If a robot's shoulder runs away, this part stops the swinging arm by giving way, and is then thrown away. It stands on a flat steel face with an M4 thread at its centre, and a rib on the column meets it 41 mm from that face; the outer 3 mm of this are a rubber pad, 19 mm across with a 9 mm hole, that is glued on. It must absorb 210 J within 25 mm of travel at no more than 12 kN, to spare the reducer's bearing, and 1,000 are needed a year, plus cheap spares.

A spring would throw the arm back, and solid rubber would peak too high in 25 mm. A thin tube that folds lengthwise holds a fairly even force once its first fold has formed: 210 J over 22 mm is 9.5 kN on average, under the 12 kN limit.

The tube is 16 mm outside and 13.7 mm inside, so its wall is 1.15 mm. The section is π x 14.85 x 1.15 = 54 mm², and 9.5 kN loads it with 177 MPa. Ductile 6063-T6 suits that. The first fold takes more. At the alloy's usual yield point of 215 MPa the tube bears 54 x 215 = 11.6 kN, only 3% under the limit, and so thick a wall hardens before it folds: at the usual tensile strength of 240 MPa it bears 54 x 240 = 13.0 kN. So the cup as drawn can miss the 12 kN limit. It needs a shallow groove turned round the tube, at which the first fold starts at a lower force; crushed samples must set its depth, so that the cup still absorbs 210 J. Turning holds the wall, on which the force depends.

The 41 mm less the pad gives a length of 38 mm. A 2.5 mm floor takes one M4 screw, and the key reaches it through the pad's hole. At the mouth a rim, 19 mm across and 2 mm thick, supports the pad. Between floor and rim, 33.5 mm of tube is left to fold.

The folding force is a calculation. A sample of each lot should be crushed, and the lot used only if the sample absorbs 210 J within 25 mm and the force stays under 12 kN all the way, from the first peak to the last fold.

CAD program (CadQuery, mm):

```python
"""Crush cup."""

import cadquery as cq

CLEAR = {3: 3.4, 4: 4.5, 5: 5.5, 6: 6.6, 8: 9, 10: 11, 12: 13.5}
LEAD_IN = 0.5
CUP = dict(d=16, bore=13.7, length=38, floor=2.5, rim_d=19, rim_t=2, screw=4)


def half_section(points):
    """(radius, height) corners, to be revolved about z."""
    return cq.Workplane("XZ").polyline(points).close()


def cup_sections():
    """From the closed end outward, and from the mouth inward."""
    c, r, rim, bore = LEAD_IN, CUP["d"] / 2, CUP["rim_d"] / 2, CUP["bore"] / 2
    length, neck = CUP["length"], CUP["length"] - CUP["rim_t"]
    outside = [(r - c, 0), (r, c), (r, neck), (rim, neck), (rim, length)]
    inside = [(bore + c, length), (bore, length - c), (bore, CUP["floor"])]
    return outside, inside


outside, inside = cup_sections()
hole = CLEAR[CUP["screw"]] / 2
cup = half_section([(hole, 0), *outside, *inside, (hole, CUP["floor"])]).revolve(360, (0, 0, 0), (0, 1, 0))

result = cup
```
